The front half of a serving robot's skirt has to slide back 4 mm when it touches something, and work two switches. From the floor under the middle of the axle, with the front at -y, it hangs beneath a plate, open at springs and switches, whose underside is at z = 30, on fixed 5.5 mm guides at (±70, -174) and (±141, -118), whose heads begin 6.2 mm below the plate; springs at x = ±94, z = 32.5 reach forward to y = -147 at rest, and switch plungers at x = ±115, z = 40 reach to -146.2. The shell above starts at z = 60.5 with its front at y = -223, the fixed rear skirt starts at y = 15.25, a castor at (0, -150) sweeps a radius of 47, the tyres fill x = 144 to 192, the springs push with 6 to 9 N in all, and 3,000 are needed a year on mopped indoor floors.

A wall must meet this piece before the shell, so its front stands about 4.5 mm ahead of the shell, more than the stroke. Its ends stop at y = 10.75, which leaves 4.5 mm to the rear skirt.

It is moulded in ABS with a 3 mm wall, which water doesn't harm and which gives skirt, slots and lugs in one piece. Each guide runs in a slot of 6.5 x 9.9 mm: 4.4 mm of free travel lengthwise, and 0.5 mm at each side so that a corner blow doesn't easily jam it. Pads round the slots rise to z = 29.8. With the underside at 24, that leaves 0.2 mm to the plate and 0.2 to the guide heads, so the skirt slides without drooping.

One upright lug on each side, 34 mm wide, covers both spring and plunger. The plunger stays about 1 mm clear at rest, so vibration doesn't trip it. The floor is cut away round castor and tyres with the stroke allowed for.

CAD program (build123d, mm):

```python
"""Bumper. The front half of the skirt. It slides back on four shoulder screws; its lugs bear on the springs and switches.
It stands further out than its stroke, so that a wall meets it, and the base plate behind it, before the shell."""

import math
from bisect import bisect
from functools import cache
from itertools import accumulate
from build123d import *

Z = Vector(0, 0, 1)
SIDES = (-1, 1)
WALL = 3
GAP = 0.25  # each piece stands back this far from a seam
SEAM = 15  # the widest line, where front and rear shells meet
DRAFT = math.tan(math.radians(1))
SKIRT = ((24, 198, -207, 202, 2.2, 2.2, 0), (29, 205.5, -215, 209.5, 2.2, 2.2, 0), (37, 211.5, -221.5, 215.5, 2.2, 2.2, 0),
         (48, 215.5, -226, 219.5, 2.2, 2.2, 0), (63, 217.8, -228, 221.8, 2.2, 2.2, 0))
SKIRT_TOP = 60
SOLE_LINE = 29.5
SOLE_STEP = 1.2
WHEEL_R, TYRE_WIDTH, HALF_TRACK = 70, 48, 168
PLATE_Z = 30
CASTORS = ((0, -150), (-88, 128), (88, 128))
CASTOR_OPENING = 50
BUMP = 4
LUG_Y = -147
GUIDE_SLOT = (6.5, BUMP + 5.9)


def pairs(*spots):
    """Each spot and its mirror image across the middle."""
    return [(side * x, *rest) for x, *rest in spots for side in SIDES]


GUIDES = pairs((70, -174), (141, -118))
SKIRT_HOLES = pairs((45, 180), (151, 108))


def section(z, half, front, rear, n_front, n_rear, fall):
    """A level outline of two superellipse halves, which lean in from the seam by the draft."""
    edges = []
    for depth, n in ((front - SEAM, n_front), (rear - SEAM, n_rear)):
        lean = DRAFT * abs(depth)
        turns = [k * math.pi / 400 for k in range(401)]
        rise = [abs(math.sin(t)) ** (2 / n) if 0 < k < 400 else 0 for k, t in enumerate(turns)]
        fine = [((half - lean * r) * math.copysign(abs(math.cos(t)) ** (2 / n), math.cos(t)), SEAM + depth * r, z - fall * depth * r)
                for t, r in zip(turns, rise)]
        run = [0, *accumulate(map(math.dist, fine, fine[1:]))]
        spots = [(bisect(run, s := run[-1] * k / 16) - 1, s) for k in range(1, 16)]
        points = [fine[0], *(Vector(fine[i]) + (Vector(fine[i + 1]) - fine[i]) * ((s - run[i]) / (run[i + 1] - run[i])) for i, s in spots), fine[-1]]
        ways = [Vector(-lean, way * depth, -way * fall * depth).normalized() * (run[-1] / 16) for way in (1, -1)]
        edges.append(Edge.make_spline(points, ways, parameters=list(range(17)), scale=False))
    return Wire(edges)


def even(rows, count):
    """Rows at even steps, on curves that pass through the given ones and never overshoot them; each with its rates of change."""
    steps = [math.hypot(b[0] - a[0], max(abs(v - u) for u, v in zip(a[1:4], b[1:4]))) for a, b in zip(rows, rows[1:])]
    rates = [[(v - u) / h for u, v in zip(a, b)] for a, b, h in zip(rows, rows[1:], steps)]
    slopes = [rates[0], *([2 * p * q / (p + q) if p * q > 0 else 0 for p, q in zip(a, b)] for a, b in zip(rates, rates[1:])), rates[-1]]
    for i in range(count):
        s, k = i * sum(steps) / (count - 1), 0
        while k < len(steps) - 1 and s > steps[k]:
            s, k = s - steps[k], k + 1
        t, h, ends = s / steps[k], steps[k], list(zip(rows[k], rows[k + 1], slopes[k], slopes[k + 1]))
        yield ([(1 + 2 * t) * (1 - t) ** 2 * a + t * (1 - t) ** 2 * h * p + t * t * (3 - 2 * t) * b + t * t * (t - 1) * h * q for a, b, p, q in ends],
               [6 * t * (1 - t) * (b - a) / h + (1 - t) * (1 - 3 * t) * p + t * (3 * t - 2) * q for a, b, p, q in ends])


@cache
def skin(rows, depth, count, square_above=1e4):
    """The solid that lies depth under the loft through rows. Rows over square_above sink square to the surface, the others level."""
    wires = []
    for (z, half, front, rear, *rest), (dz, dhalf, *_) in even(rows, count):
        lean = math.atan2(-dhalf, dz) if z > square_above else 0
        inset = depth * math.cos(lean)
        wires.append(section(z - depth * math.sin(lean), half - inset, front + inset, rear - inset, *rest))
    return Solid.make_loft(wires)


def slab(x=(-400, 400), y=(-400, 400), z=(-100, 1300)):
    return Solid.make_box(x[1] - x[0], y[1] - y[0], z[1] - z[0], Plane((x[0], y[0], z[0])))


def pillar(at, way, radius, length=70):
    """A round core or boss with draft: its tip at at, growing along way."""
    return Solid.make_cone(radius, radius + DRAFT * length, length, Plane(origin=at, z_dir=way))


def well(at, way, depth, wall=WALL, length=60):
    """The recess for a screw's head, whose floor lies on at; depth under its visible face."""
    return pillar(Vector(at) + way * (wall - depth), way, 4.6 + depth, length)


def level(z):
    return Plane.XY.offset(z)


@cache
def skirt_form(depth):
    form = skin(SKIRT, depth, 8, 0) & slab(z=(SKIRT[0][0] + depth - 1e-3 * (not depth), 100)) if depth else skin(SKIRT, 0, 8, 0)
    return form.cut(*(well((x, y, PLATE_Z), -Z, depth, length=12) for x, y in SKIRT_HOLES))


def skirt_openings(travel):
    """Floor openings for the plate's middle, the castors and the wheels."""
    with BuildSketch(level(SKIRT[0][0] - 5), mode=Mode.PRIVATE) as opening:
        Circle(150)
        with Locations(*CASTORS):
            Circle(CASTOR_OPENING + travel / 2)
        with Locations(*pairs((HALF_TRACK - 13, -travel / 2))):
            RectangleRounded(TYRE_WIDTH + 32, 2 * WHEEL_R - 4 + travel, 8)
    return Solid.extrude(opening.sketch.face(), Z * 30)


def sole_step():
    return slab(z=(0, SOLE_LINE)) - skin(SKIRT, SOLE_STEP, 8)


floor = SKIRT[0][0]
with BuildPart() as bumper:
    add(skirt_form(0))
    add(skirt_form(WALL), mode=Mode.SUBTRACT)
    add(slab(y=(-400, SEAM - BUMP - GAP), z=(0, SKIRT_TOP - 2 * GAP)), mode=Mode.INTERSECT)
    add([skirt_openings(BUMP), sole_step()], mode=Mode.SUBTRACT)
    slots = [(x, y - BUMP / 2) for x, y in GUIDES]
    with BuildSketch(level(floor + 1)), Locations(*slots):  # pads that slide under the plate
        RectangleRounded(GUIDE_SLOT[0] + 3.5, GUIDE_SLOT[1] + 3.5, 4.5)
    extrude(amount=PLATE_Z - floor - 1.2)
    with BuildSketch(level(floor)), Locations(*slots):
        RectangleRounded(*GUIDE_SLOT, 2.75)
    extrude(amount=10, mode=Mode.SUBTRACT)
    for side in SIDES:
        with BuildSketch(level(floor + 1)), Locations((side * 105, LUG_Y - 1.4)):
            Rectangle(34, 2.8)
        extrude(amount=21, taper=0.6)

result = bumper.part
```
